Torque reaches an AGV wheel through a splined half shaft on its axis. This part passes it from the shaft to the wheel hub and closes the hub's outer end. Datum: the hub's outer face.

- Hub: Ø146, eight M10 threads on Ø120, bore Ø94.95 to centre in.
- Inside the bore: the fixed spindle, Ø60, ends 2 mm below the datum; its lock nut, Ø80, ends 3.5 mm below.
- Half shaft: involute spline, module 1.25, 26 teeth, 25° flanks, outside Ø35, ending 18 mm above the datum.
- Outside: a Ø69.9 cap lies on this part, level with the shaft's end, held by three M5 screws on Ø54.

Peak torque is 436 N·m in either direction, and no wheel load passes here. Keep screw heads from standing out. 200 off each year.

A plain disc does it: C45, turned to Ø144 × 20 mm, splined through the middle and blackened.

A 3 mm spigot of Ø94.83 centres it in the hub with 0.12 mm of play. The spigot is a ring with a Ø85 bore, because the spindle's end stands in the middle.

On the outside a recess of Ø70, 2 mm deep, centres the cap and puts its seat level with the shaft's end. The spline is then 18 mm long. Peak pressure on its flanks is 436,000 / (16.4 × 26 × 2.25 × 18) = 25 MPa, low enough for C45 without hardening.

Eight M10 screws sit in counterbores 10.5 mm deep, so their heads stay below the face. Each carries only 436 / 0.06 / 8 = 0.9 kN of the torque, which friction in the joint holds. Three M5 threads on Ø54 take the cap.

CAD program (CadQuery, mm):

```python
"""Drive flange."""

import math
import cadquery as cq


def polar(radius, angle):
    return radius * math.cos(math.radians(angle)), radius * math.sin(math.radians(angle))


def circle_of(count, diameter, start=0):
    return [polar(diameter / 2, start + 360 * k / count) for k in range(count)]


CLEARANCE = {2.5: 2.7, 3: 3.4, 4: 4.5, 5: 5.5, 6: 6.6, 8: 9, 10: 11, 12: 13.5}
COUNTERBORE = {4: 8, 6: 11, 8: 15, 10: 18, 12: 20}
EDGE, MOUTH = 0.5, 0.3  # lead-in on seats and edges; on tapped and reamed holes
CUP_GRIP = 0.05
LOOSE_PILOT_PLAY = 0.12
B32012 = (60, 95, 23)
CUP_SEAT_D = B32012[1] - CUP_GRIP
CORE_BORE = 85
FLANGE_D = 144
FLANGE_T = 20
FLANGE_PILOT = 3
FLANGE_SCREWS = circle_of(8, 120, 22.5)
M10_SINK = 10.5
HUB_CAP_D = 70
HUB_CAP_SINK = 2
HUB_CAP_SCREWS = circle_of(3, 54)
SPLINE_MODULE = 1.25
SPLINE_TEETH = 26
SPLINE_ANGLE = 25
SPLINE_D, SPLINE_MINOR_D = SPLINE_MODULE * (SPLINE_TEETH + 2), 30.5


def involute(a):
    return math.tan(a) - a


def flank(module, teeth, pressure, tip, root):
    """One involute flank as (radius, half the tooth's angle), root first."""
    alpha = math.radians(pressure)
    base = module * teeth / 2 * math.cos(alpha)
    radii = [root + (tip - root) * k / 5 for k in range(6)]
    return [
        (r, math.degrees(math.pi / 2 / teeth + involute(alpha) - involute(math.acos(min(base / r, 1)))))
        for r in radii
    ]


def toothed(teeth, side):
    """The outline of a gear with that flank; a tooth stands at the angle 0."""
    (root, foot), (tip, crest) = side[0], side[-1]
    outline = cq.Workplane("XY").moveTo(*polar(root, -foot))
    for k in range(teeth):
        middle = 360 * k / teeth
        outline = (
            outline
            .spline([polar(r, middle - a) for r, a in side[1:]], includeCurrent=True)
            .threePointArc(polar(tip, middle), polar(tip, middle + crest))
            .spline([polar(r, middle + a) for r, a in side[-2::-1]], includeCurrent=True)
            .threePointArc(polar(root, middle + 180 / teeth), polar(root, middle + 360 / teeth - foot))
        )
    return outline.close()


SPLINE_BORE_FLANK = flank(SPLINE_MODULE, SPLINE_TEETH, SPLINE_ANGLE, SPLINE_D / 2 + 0.2, SPLINE_MINOR_D / 2)

pilot, floor = CUP_SEAT_D - LOOSE_PILOT_PLAY, FLANGE_T - HUB_CAP_SINK

# Half section of the turned piece
flange = (
    cq.Workplane("XZ")
    .polyline([
        (SPLINE_MINOR_D / 2, 1),
        (SPLINE_MINOR_D / 2 + 1, 0),
        (CORE_BORE / 2, 0),
        (CORE_BORE / 2, -FLANGE_PILOT),
        (pilot / 2 - EDGE, -FLANGE_PILOT),
        (pilot / 2, -FLANGE_PILOT + EDGE),
        (pilot / 2, 0),
        (FLANGE_D / 2 - EDGE, 0),
        (FLANGE_D / 2, EDGE),
        (FLANGE_D / 2, FLANGE_T - 1.5),
        (FLANGE_D / 2 - 1.5, FLANGE_T),
        (HUB_CAP_D / 2 + EDGE, FLANGE_T),
        (HUB_CAP_D / 2, FLANGE_T - EDGE),
        (HUB_CAP_D / 2, floor),
        (SPLINE_MINOR_D / 2, floor),
    ])
    .close()
    .revolve(360, (0, 0), (0, 1))
)

# Splined bore
flange = flange.cut(toothed(SPLINE_TEETH, SPLINE_BORE_FLANK).extrude(FLANGE_T))

# Counterbored flange screws
flange = (
    flange
    .copyWorkplane(cq.Workplane("XY", origin=(0, 0, FLANGE_T)))
    .pushPoints(FLANGE_SCREWS)
    .cboreHole(CLEARANCE[10], COUNTERBORE[10], M10_SINK)
    .faces(">Z")
    .edges(cq.selectors.RadiusNthSelector(0))
    .chamfer(MOUTH)
)

# Tapped holes for the hub cap, with their lead-in
flange = (
    flange
    .copyWorkplane(cq.Workplane("XY", origin=(0, 0, floor)))
    .pushPoints(HUB_CAP_SCREWS)
    .cskHole(5, 5 + 2 * MOUTH, 90)
)

result = flange
```
